The jig for our tube cages also takes separate sleeves with a bore of 14.1 mm, 90 to 100 mm long, which are welded with the jig upright. The operator slides one down over an upright spindle in the jig, and lifts it off the same way.

The spindle stands on a square post whose cap is the datum: a 28 x 28 mm steel plate, 10 mm thick, with a 12 mm reamed hole through it. The sleeve rests on the cap.

Heat pulls the sleeve slightly out of true, and it must still come off by hand. The jig turns upside down, so the spindle must not drop out. Allow 50 N sideways at the top. 60 a year.

A plain 14 mm rod would grip a sleeve that has bowed in the heat. This spindle therefore touches only near the ends: one land from 0 to 5 mm above the cap and one from 80 to 85 mm, both 14 mm thick. Between them the waist is 10 mm, which leaves 2 mm all round for stray spatter.

The lands are short because the play is only 0.1 mm. Lands of 18 and 20 mm would grip a sleeve once it has bowed by 0.16 mm, where a plain rod grips at 0.1 mm. With 5 mm lands, a sleeve bowed by 0.5 mm still comes off.

A 45° cone joins the two sizes at every step. A square upper edge on the lower land could catch a sleeve on its way down, since one that tilts on the short upper land arrives up to 1.5 mm too far over. The cone is 2 mm wide all round, so it leads the sleeve on to the land.

The upper land ends 85 mm above the cap, so it still guides a 90 mm sleeve. The spindle is 100 mm tall, and above the upper land it is 10 mm thick again, with a 1.5 mm chamfer on the top edge, to help the operator find the bore.

The lower end is 12.04 mm thick and 9 mm long. It presses into the cap, so nothing works loose when the jig is inverted, and the lower land sits on the cap as a shoulder.

The spindle is turned from C45 and zinc plated. A 50 N push at the top gives 47 MPa at the foot of the waist.

CAD program (CadQuery, mm):

```python
"""Locating spindle."""

import cadquery as cq

# Short lands let a bowed sleeve off, and their cones lead a tilted one on
profile = [(0, -9), (12.04, -9), (12.04, 0), (14, 0), (14, 5), (10, 7), (10, 78), (14, 80), (14, 85), (10, 87), (10, 100), (0, 100)]  # (diameter, z)

result = (
    cq.Workplane("XZ")
    .polyline([(d / 2, z) for d, z in profile])
    .close()
    .revolve(360, (0, 0), (0, 1))
    .faces("<Z").edges().chamfer(0.5)
    .faces(">Z").edges().chamfer(1.5)
)
```
